At the hips and ankles of a 1.8 kg walking robot, a sideways joint sits next to a fore-and-aft joint. This part turns on the sideways servo and carries the other joint's bracket, crossed at 90°.

Requirements:

- Servo discs: 53 mm over both faces, 20 mm across, four pilot holes for 2 mm screws on a 14 mm circle. Centre screws, with heads up to 7 mm, are driven once the fork is over the discs.
- Mounting face 23 mm from the axis.
- The crossed bracket is centred 9.9 mm along the axis from the discs' middle. It has four 2.2 mm holes on a 9.9 mm square and two 2.9 mm locating holes, 17 mm apart, square to this part's axis.
- Servo case: 20 mm thick, reaching 10 mm one way from the axis and 30 mm the other. At the ankle it lies parallel to the mounting face at mid-travel and turns 30° each way.
- Torque: up to 0.97 N m in use, 1.67 N m at stall. At the hips it enters by the disc farther from the crossed bracket.
- 4,000 a year.

The ankle's swing decides this part. At 30° the servo's long end rises toward the web and comes within 3 mm of its edge. A stiffening lip 4.6 mm high would leave 0.3 mm, so the web stays plain.

That costs strength. The weakest section crosses the 8 mm centre hole, with 14.5 mm of sheet left. Treated as a plain strip, which overstates it, the web sees 3 x 970 / (14.5 x 1.52²) = 87 MPa of shear in use. At stall it would be 150, above the 110 or so at which 5052-H32 yields. A jammed hip may therefore twist the bracket, and this is to be tested.

The rest is a fork of 1.52 mm sheet, 53.4 mm wide inside, made in a progressive die. Six web holes in three pairs include the four that take the crossed bracket off centre. The die also half-shears two 2.5 mm pegs, 0.9 mm high, out of the web. They enter the partner's holes and square the pair while the screws go in.

CAD program (FreeCAD, mm):

```python
"""Roll bracket. Hip and ankle roll: its plain web takes the crossed U bracket one pitch off its middle."""

import FreeCAD as App
import Part
from FreeCAD import Vector
from math import cos, radians

SHEET = 1.52  # 0.060 inch stock
BEND_R = 1.52
OUTER_R = SHEET + BEND_R
SCREW_HOLE = 2.4  # clearance for 2 mm screws
DISC_HOLE = 2.2  # close fit, where a disc drives a bracket: 2.08 when coated
SLIP = 0.2  # a side, between a bracket and what it straddles: coat and bend tolerance; the screws spring the cheeks home
CASE_HIGH = 40.5
CASE_FACE = CASE_HIGH / 2
HORN_FACE, IDLER_FACE = CASE_FACE + 7.2, -CASE_FACE - 5.3
DISC_CIRCLE = 14
DISC_HOLES = [(DISC_CIRCLE / 2 * x, DISC_CIRCLE / 2 * y) for x, y in ((1, 0), (0, 1), (-1, 0), (0, -1))]
STRIP = 22.5
U_HIGH = 23  # axis above the web's outer face
U_HALF = (HORN_FACE - IDLER_FACE) / 2 + SLIP + SHEET
CENTRE_HOLE = 8
WEB_PITCH = DISC_CIRCLE * cos(radians(45))
WEB_HOLES = [(x * WEB_PITCH / 2, y * WEB_PITCH / 2) for x in (-1, 1) for y in (-1, 1)]
SPARE_HOLE = 13.5
PEG_D = 2.5
PEG_HIGH = 0.9
PEG_AT = 8.5


def web():
    """The web with the bend at each end."""
    flat_x = U_HALF - OUTER_R

    def point(x, z):
        return Vector(x, -STRIP / 2, z)

    def bend(side, radius):
        """A quarter circle from the web up to the cheek."""
        reach = radius * cos(radians(45))
        return Part.Arc(
            point(side * flat_x, OUTER_R - radius),
            point(side * (flat_x + reach), OUTER_R - reach),
            point(side * (flat_x + radius), OUTER_R),
        ).toShape()

    section = Part.Wire([
        Part.makeLine(point(-flat_x, 0), point(flat_x, 0)),
        bend(1, OUTER_R),
        Part.makeLine(point(U_HALF, OUTER_R), point(U_HALF - SHEET, OUTER_R)),
        bend(1, BEND_R),
        Part.makeLine(point(flat_x, SHEET), point(-flat_x, SHEET)),
        bend(-1, BEND_R),
        Part.makeLine(point(SHEET - U_HALF, OUTER_R), point(-U_HALF, OUTER_R)),
        bend(-1, OUTER_R),
    ])
    return Part.Face(section).extrude(Vector(0, STRIP, 0))


def cheek(x):
    """A round-ended cheek, from x to x + SHEET."""
    low_left, low_right = Vector(x, -STRIP / 2, OUTER_R), Vector(x, STRIP / 2, OUTER_R)
    left, right = Vector(x, -STRIP / 2, U_HIGH), Vector(x, STRIP / 2, U_HIGH)
    top = Vector(x, 0, U_HIGH + STRIP / 2)
    outline = Part.Wire([
        Part.makeLine(low_left, low_right),
        Part.makeLine(low_right, right),
        Part.Arc(right, top, left).toShape(),
        Part.makeLine(left, low_left),
    ])
    return Part.Face(outline).extrude(Vector(SHEET, 0, 0))


def bore(part, points, d, start=0, end=SHEET):
    """Holes along z in the part at hand."""
    return part.cut([Part.makeCylinder(d / 2, end - start, Vector(x, y, start)) for x, y in points])


def pegs(part, points):
    """Half-sheared out of a web's outer face."""
    part = part.multiFuse([Part.makeCylinder(PEG_D / 2, PEG_HIGH, Vector(x, y, -PEG_HIGH)) for x, y in points])
    return bore(part, points, PEG_D, SHEET - PEG_HIGH)


def fork():
    """Web and two cheeks that straddle a servo's horn and idler. Web on z = 0, the axis along x."""
    part = web().multiFuse([cheek(-U_HALF), cheek(U_HALF - SHEET)]).removeSplitter()
    part = bore(part, [(0, 0)], CENTRE_HOLE)
    part = bore(part, [(-SPARE_HOLE, 0), (SPARE_HOLE, 0)], SCREW_HOLE)
    along = Vector(1, 0, 0)
    drills = [Part.makeCylinder(CENTRE_HOLE / 2, 2 * U_HALF, Vector(-U_HALF, 0, U_HIGH), along)]
    for z, y in DISC_HOLES:
        drills.append(Part.makeCylinder(DISC_HOLE / 2, 2 * U_HALF, Vector(-U_HALF, y, U_HIGH + z), along))
    return part.cut(drills)


bracket = fork()
bracket = bore(bracket, WEB_HOLES + [(x + WEB_PITCH, y) for x, y in WEB_HOLES if x > 0], SCREW_HOLE)
bracket = pegs(bracket, [(WEB_PITCH, -PEG_AT), (WEB_PITCH, PEG_AT)])

result = bracket.removeSplitter()
Part.show(result)
```
